- The decorative face of a bureau's drawer front.
- Datum: middle of the front; x across, z up.
- It is glued to a solid walnut board 1106 mm wide and 146 mm high, whose front edges are rounded to a 4 mm radius. It has to stay on the flat inside that.
- A steel plate, 66 x 56 mm overall and centred at z = -5, is nailed over it. Its four 2 mm pins are at x = ±25, z = -5 and at x = 0, z = 15 and -25.
- The key passes through at x = 0, z = 3: a 6 mm pipe with a bit 3 mm wide that reaches 14 mm below the axis. It must not rub on this part.
- No load beyond handling; the room is damp in summer and dry in winter.
- Three drawers in each bureau make 120 a year.

The face is sawn walnut 1.5 mm thick: thick enough to sand, thin enough for the board behind to hold it. The leaves stand upright and are matched about the keyhole, so the figure is symmetrical. They are jointed and taped into one sheet, laser-cut and pressed on. The upright grain crosses that of the board, which is a risk in a dry winter and should be tried on a sample.

The sheet is 1092 x 132 mm, so it stops 7 mm short of the board's edges all round. The rounded edge of the board then reads as a bead framing the panel, and the veneer's own 1.5 mm edge makes the step beside it.

The key's opening is 10 mm wide, from z = 8 down to -15. That clears the pipe by 2 mm on each side and the bit by 4 mm below, and the steel plate hides it. The pin holes are 2.2 mm, so that nailing doesn't split the sheet.

CAD program (FreeCAD, mm):

```python
"""Drawer veneer. Upright leaves, matched about the keyhole; its edge is the quirk of the bead.

x and z run from the middle of the front; y = 0 is the front of the case, 7 mm behind the veneer's face.
"""

import FreeCAD as App
import Part
from FreeCAD import Vector

WIDTH = 1200
SWELL = 2
CORNER = 3
VENEER = 1.5  # sawn walnut; leaves that are jointed and taped before pressing are drawn as one sheet
PLINTH = 20  # stands out before and beside the case
CASE_X = WIDTH / 2 - PLINTH
SIDE_T = 30
INNER_X = CASE_X - SIDE_T
OPENING = 140
FRONT_PROUD, OVERLAP = 7, 3  # the drawer front stands out from the case, and laps its opening all round
FRONT_BEAD_W = 7
FRONT_W, FRONT_H = 2 * (INNER_X + OVERLAP), OPENING + 2 * OVERLAP
BOX_Z = OPENING / 2 - SWELL
DRAWER_BACKSET = 65
KEYHOLE_L = 18
WOOD_KEYHOLE_W = 10
PLATE_DROP = 8
PLATE_PINS, PIN_HOLE = [(-25, 0), (25, 0), (0, 20), (0, -20)], 2.2

BACK_Y = VENEER - FRONT_PROUD
DRAWER_LOCK = Vector(0, BACK_Y, BOX_Z - DRAWER_BACKSET)

keyhole = Part.makeBox(
    WOOD_KEYHOLE_W,
    VENEER,
    KEYHOLE_L + WOOD_KEYHOLE_W / 2,
    DRAWER_LOCK + Vector(-WOOD_KEYHOLE_W / 2, -VENEER, -KEYHOLE_L),
)
keyhole = keyhole.makeFillet(
    CORNER,
    [e for e in keyhole.Edges if abs(e.tangentAt(e.FirstParameter).y) > 0.99],
)

pin_holes = [
    Part.makeCylinder(PIN_HOLE / 2, VENEER, DRAWER_LOCK + Vector(x, 0, z - PLATE_DROP), Vector(0, -1, 0))
    for x, z in PLATE_PINS
]

width, height = FRONT_W - 2 * FRONT_BEAD_W, FRONT_H - 2 * FRONT_BEAD_W
veneer = Part.makeBox(width, VENEER, height, Vector(-width / 2, -FRONT_PROUD, -height / 2))
veneer = veneer.cut([keyhole] + pin_holes)

result = veneer
Part.show(result)
```
